- Joins a rover's wheel to its gearmotor. Distances are along the axle from the motor's mounting face.
- Motor shaft: 6 mm, ends at 21, with a flat 2.5 from the axis between 9 and 21. A boss, 12 across, stands out to 6.
- Wheel: a hexagon socket from 28, where it is 12.23 across flats, to its floor at 38, where it is 12.06. The floor is 6 thick, with a 4.5 hole that is reached from outside. The wheel's middle plane is at 41.
- Load: 35 N across the axle at 41, and up to 0.65 N m either way.
- The wheel must come off without disturbing the joint to the shaft.
- 6,000 a year, for indoor use.

A 12 mm hexagon bar already fits the socket, so the hub is sawn from brass hexagon and only its ends and holes are machined. Brass C360 cuts fast, takes threads well and does not rust.

The hub is 30 mm long. It starts 2 mm clear of the motor's boss and ends on the socket's floor, with 10 mm of hexagon to carry the torque, 8.9 mm of it with full corners. The outer corners are bevelled, so the wheel finds its way on.

A 6 mm bore, 15 mm deep, takes the 13 mm of shaft that reach into it. An M4 set screw 8 mm from the inner end presses near the middle of the flat; the wall there is 3 mm, about four threads.

The other half of the length is threaded M4 for a screw from outside. Undoing that one screw frees the wheel, while the set screw stays tight.

The model, in CadQuery:

```python
"""Wheel hub. z = 0 is its inner end, 8 from the motor's mounting face; z points toward the wheel."""

import math
import cadquery as cq

HUB_HEX = 12
HUB_L, HUB_BORE_L, HUB_SCREW_Z = 30, 15, 8

turned = (
    cq.Workplane("XZ")
    .polyline([(0, 0), (7.5, 0), (7.5, HUB_L - 1.7), (5.8, HUB_L), (0, HUB_L)])
    .close()
    .revolve(360, (0, 0), (0, 1))
)
screw_hole = cq.Workplane("XZ", origin=(0, 0, HUB_SCREW_Z)).circle(4 / 2).extrude(-7)

hub = (
    cq.Workplane("XY")
    .polygon(6, HUB_HEX / math.cos(math.radians(30)))
    .extrude(HUB_L)
    .intersect(turned)
    .cut(cq.Workplane("XY").circle(6 / 2).extrude(HUB_BORE_L))
    .cut(cq.Workplane("XY", origin=(0, 0, HUB_BORE_L)).circle(4 / 2).extrude(HUB_L - HUB_BORE_L))
    .cut(screw_hole)
)

result = hub
```
